This pinion drives a 48-tooth wheel (module 0.3, shift -0.4) four times slower on 9.0 mm centres inside a servo, with 119 N at the teeth at stall and 690 rpm at full speed. It turns between two greased bronze bushes bored 1.5 mm and 2 mm deep, whose faces stand at z = 0 and z = 5.05 mm and take its thrust with 0.15 mm of float; the upper one carries about 90 N. The driven wheel lies at z = 2.4 to 4.7, and the hub of the pinion's own input wheel, which brings 0.24 N m, has to sit between z = 0.3 and 2.0. Annual quantity: 50,000.

Twelve teeth of module 0.3 give the ratio. They leave a root circle of only 3.1 mm, so I keep the pinion solid and let it turn on its own ends.

The pivots are 1.48 mm across and 1.8 mm long. At the upper one, 1.65 mm lies in the bush, so 90 N acting 0.98 mm out bends it to 90 x 0.98 / (π x 1.48³ / 32) = 277 MPa, and presses the bush with 90 / (1.48 x 1.65) = 37 MPa.

I estimate about 1,900 MPa on the tooth flanks at stall. That calls for case-hardening steel, turned, hobbed and hardened, with the pivots ground afterwards to run true. A shift of +0.4 thickens the tooth roots and matches the wheel.

The body is 4.9 mm long, which leaves the float. Over its lower 2.0 mm the teeth are turned down to 3.8 mm. What remains of them keys the input wheel, and the step above stops it.

The part in CadQuery (millimetres):

```python
"""Second pinion. Solid, with a ground pivot at each end."""

import math
import cadquery as cq

second_pinion = (0.3, 12, 0.4, 0.02)
pressure_angle = 20
wheel_gap = 0.4
first_z, first_t, second_t, output_face, third_t = 15.7, 1.0, 1.2, 3.1, 2.3
second_pinion_z = 19.8
small_stub_d = 3.8
pivot_d = 1.5
pivot_l = 1.8
running_play = 0.02
sleeve_flange_t = 0.2
lead_in = 0.15


def pitch_r(gear):
    return gear[0] * gear[1] / 2


def tip_r(gear):
    return pitch_r(gear) + gear[0] * (1 + gear[2])


second_z = first_z + first_t + wheel_gap
third_pinion_z = second_z + second_t + wheel_gap
output_top = third_pinion_z + output_face
third_z = output_top + wheel_gap
third_top = third_z + third_t
sleeve_top = third_top + sleeve_flange_t
second_pinion_h = sleeve_top - second_pinion_z
second_stub_l = output_top - second_pinion_z


def polar(r, angle):
    return r * math.cos(angle), r * math.sin(angle)


def gear_plan(gear):
    """Involute teeth with rounded roots, one tooth on +x."""
    module, teeth, shift, backlash = gear
    pitch, pressure = pitch_r(gear), math.radians(pressure_angle)
    base, root, tip = pitch * math.cos(pressure), pitch - module * (1.25 - shift), tip_r(gear)
    involute = lambda a: math.tan(a) - a
    at_base = (module * (math.pi / 2 + 2 * shift * math.tan(pressure)) - backlash) / (2 * pitch) + involute(pressure)
    half = lambda r: at_base - involute(math.acos(min(base / r, 1)))
    foot, step = root + 0.2 * module, 2 * math.pi / teeth
    radii = [foot + (tip - foot) * k / 4 for k in range(5)]
    plan = cq.Workplane("XY").moveTo(*polar(foot, -half(foot)))
    for middle in (k * step for k in range(teeth)):
        plan = (
            plan.spline([polar(r, middle - half(r)) for r in radii[1:]], includeCurrent=True)
            .threePointArc(polar(tip, middle), polar(tip, middle + half(tip)))
            .spline([polar(r, middle + half(r)) for r in reversed(radii[:-1])], includeCurrent=True)
            .threePointArc(polar(root, middle + step / 2), polar(foot, middle + step - half(foot)))
        )
    return plan.close()


def stub_section(stub_d, stub_l):
    """What is turned off a pinion's teeth where its wheel sits."""
    return cq.Workplane("XZ").polyline([
        (stub_d / 2 - lead_in, 0),
        (stub_d / 2, lead_in),
        (stub_d / 2, stub_l),
        (stub_d, stub_l),
        (stub_d, 0),
    ]).close()


pinion = (
    cq.Workplane("XY", origin=(0, 0, -pivot_l))
    .circle((pivot_d - running_play) / 2)
    .extrude(second_pinion_h + 2 * pivot_l)
    .edges("%CIRCLE")
    .chamfer(lead_in)
    .union(gear_plan(second_pinion).extrude(second_pinion_h))
    .cut(stub_section(small_stub_d, second_stub_l).revolve(360, (0, 0, 0), (0, 1, 0)))
)

result = pinion
```
